Three gear trains in a toy robot share one intermediate gear: two drive wheels, one works a crank.

Positions count along its fixed 2 mm steel pin.
- Input: nylon pinion, 10 teeth, module 0.5, shifted out by 0.3, at 12.5 mm centre distance. Its teeth reach from 4 to 7.9 mm. Reduction 4:1.
- Output: nylon wheels with teeth from 8.3 to 12.3 mm, shifted in by 0.3. They have 38 teeth at 12 mm distance, or 52 at 15.5 mm.
- End faces of the room: 0.8 and 15.3 mm in the crank's train, 0.7 and 15.5 mm in the two that drive wheels.
- Worst load: 0.109 N m on the 52-tooth wheel.
- It turns freely on the pin, greased.
- Required: 300,000 a year.

One moulding carries both sets of teeth, so no joint has to pass the torque. Input and output set 40 teeth and 10. The wheel is 3 mm wide, from 4.7 to 7.7, and the pinion runs on past the output wheel's 4 mm face.

The crank train loads it most: 0.109/0.013 = 8.4 N on the pinion, some 14 MPa at the tooth root. Acetal takes that, slides well on steel and meets nylon on both sides. Shifting the pinion out by 0.3 thickens its roots, which ten teeth need.

Hubs of 3.8 mm reach to 1 and 15.1 mm and keep the gear in its place along the pin. The long bore is formed by two core pins that meet in the middle. It is 2.08 mm there and opens to 2.2 mm at the ends, so the cores draw. The mould is gated on the hub for true running.

The model, in FreeCAD:

```python
"""Second gear."""

import math
import FreeCAD as App
import Part
from FreeCAD import Vector

PLAY = 0.2
MODULE, SHIFT, BACKLASH, PIN_D = 0.5, 0.3, 0.12, 2
SECOND_TEETH = 40
PINION_TEETH = 10
GEAR_FROM = 1
STAGES = [(1.3, 4), (4.7, 7.7), (8.3, 12.3)]
GEAR_TO = 15.3


def polar(r, angle):
    return r * math.cos(math.radians(angle)), r * math.sin(math.radians(angle))


def gear(teeth, shift, start, end):
    """Involute teeth along z, the first one on +x. Pinions are shifted out and wheels in."""
    pitch, pressure = MODULE * teeth / 2, math.radians(20)
    base, root, tip = pitch * math.cos(pressure), pitch - MODULE * (1.25 - shift), pitch + MODULE * (0.85 + shift)

    def involute(r):
        a = math.acos(min(base / r, 1))
        return math.tan(a) - a

    def half(r):
        thickness = MODULE * (math.pi / 2 + 2 * shift * math.tan(pressure)) - BACKLASH / 2
        return math.degrees(thickness / (2 * pitch) + involute(pitch) - involute(r))

    radii = (root, (max(root, base) + pitch) / 2 if shift > 0 else (root + tip) / 2, tip)
    flanks = [[Vector(*polar(r, 360 * k / teeth + side * half(r)), start) for r in radii[::-side]] for k in range(teeth) for side in (-1, 1)]
    edges = []
    for flank, after in zip(flanks, flanks[1:] + flanks[:1]):
        edges.append(Part.Arc(*flank).toShape())
        edges.append(Part.makeLine(flank[-1], after[0]))
    return Part.Face(Part.Wire(edges)).extrude(Vector(0, 0, end - start))


stage = 1
end = GEAR_TO - PLAY

wheel = gear(SECOND_TEETH, -SHIFT, *STAGES[stage])
pinion = gear(PINION_TEETH, SHIFT, STAGES[stage][1], STAGES[stage + 1][1] + 0.2)
lower = Part.makeCylinder(3.8 / 2, STAGES[stage][0] - GEAR_FROM, Vector(0, 0, GEAR_FROM))
upper = Part.makeCylinder(3.8 / 2, end - STAGES[stage + 1][1], Vector(0, 0, STAGES[stage + 1][1]))
part = wheel.fuse([pinion, lower, upper]).removeSplitter()

waist = (end + GEAR_FROM) / 2
r = (PIN_D + 0.08) / 2
for way in (1, -1):
    part = part.cut(Part.makeCone(r, r + 8 * math.tan(math.radians(0.5)), 8, Vector(0, 0, waist), Vector(0, 0, way)))

result = part.removeSplitter()
Part.show(result)
```
